A haptic arm's wrist cables unplug inside its upper arm, and this lid closes the opening over the connectors; it must come off without dismantling anything else. Sizes are from the shoulder's axis, x backward and y up the arm. The flat seat runs from x = 4 to 30 between y = 43 and 87, then from x = 4 to 22.5 up to y = 130, where it meets a round housing of 22.5 mm radius centred at (0, 140). A second lid ends at y = 43. M2 threads lie at (27, 58), (26.5, 80), (6.25, 92) and (6.25, 112). When the arm leans, the seat passes 3.5 mm from a fixed wall. The lid carries only the touch of hands. 60 a year.

The 3.5 mm beside the seat settles most of this part. A 2 mm sheet leaves 1.5 mm to the wall, and its four M2 screws are countersunk, since 2 mm cap heads on top would scrape. Two millimetres is also enough to take those countersinks. The two at x = 6.25 are narrower, though: at the full 4.48 mm across they would leave 0.01 mm to the lid's front edge, and break through it. They are cut 3.8 mm across, which leaves 0.35 mm; their heads stand up to 0.34 mm proud, still within the 1.5 mm.

The lid is flat, so it is laser cut from 6061, countersunk in a jig and painted black. Its edge follows the seat, with a 5 mm radius at the outer corner where the arm narrows. It starts at y = 43.3 for an even 0.3 mm seam to the other lid, and keeps 0.2 mm from the round housing. Once the screws are out, it slides off backward along its seat, past the wall.

The model, in OpenSCAD:

```openscad
// Neck lid.

$fn = 96;

UPPER_ARM = 140;
CLEAR = 2.4;  // clearance hole for M2
SEAM = 0.3;
LID_T = 2;
ARM_FRONT = 4;
ARM_BACK = 30;
ARM_TOP = 87;
LID_SPLIT = 43;
ELBOW_D = 45;
UPPER_LID_SCREWS = [[27, 58], [26.5, 80]];
NECK_LID_SCREWS = [[6.25, 92], [6.25, 112]];
NECK_SINK = 3.8;  // width of the neck's countersinks, which full size would break through the front edge

low = LID_SPLIT + SEAM;
eps = 0.01;

module span(x0, x1, y0, y1) {
    translate([x0, y0]) square([x1 - x0, y1 - y0]);
}

// Clearance for an ISO 10642 screw; a width below full size leaves its head proud.
module countersunk(at, m, depth, width = 0) {
    w = width > 0 ? width : 2.24 * m;
    translate([at[0], at[1], LID_T])
        mirror([0, 0, 1])
            rotate_extrude()
                polygon([
                    [0, -eps],
                    [w / 2, -eps],
                    [w / 2, 0],
                    [CLEAR / 2, (w - CLEAR) / 2],
                    [CLEAR / 2, depth + eps],
                    [0, depth + eps]
                ]);
}

// The upper arm from the side, above the split.
module arm_plan(top, r = 5) {
    hull() {
        span(ARM_FRONT, ARM_BACK - r, low, top);
        span(ARM_FRONT, ARM_BACK, low, top - r);
        translate([ARM_BACK - r, top - r]) circle(r);
    }
}

difference() {
    linear_extrude(LID_T)
        difference() {
            union() {
                arm_plan(ARM_TOP);
                span(ARM_FRONT, ELBOW_D / 2, low, UPPER_ARM - 10);
            }
            translate([0, UPPER_ARM]) circle(d = ELBOW_D + 0.4, $fn = 192);
        }
    for (spot = UPPER_LID_SCREWS)
        countersunk(spot, 2, LID_T);
    for (spot = NECK_LID_SCREWS)
        countersunk(spot, 2, LID_T, NECK_SINK);
}
```
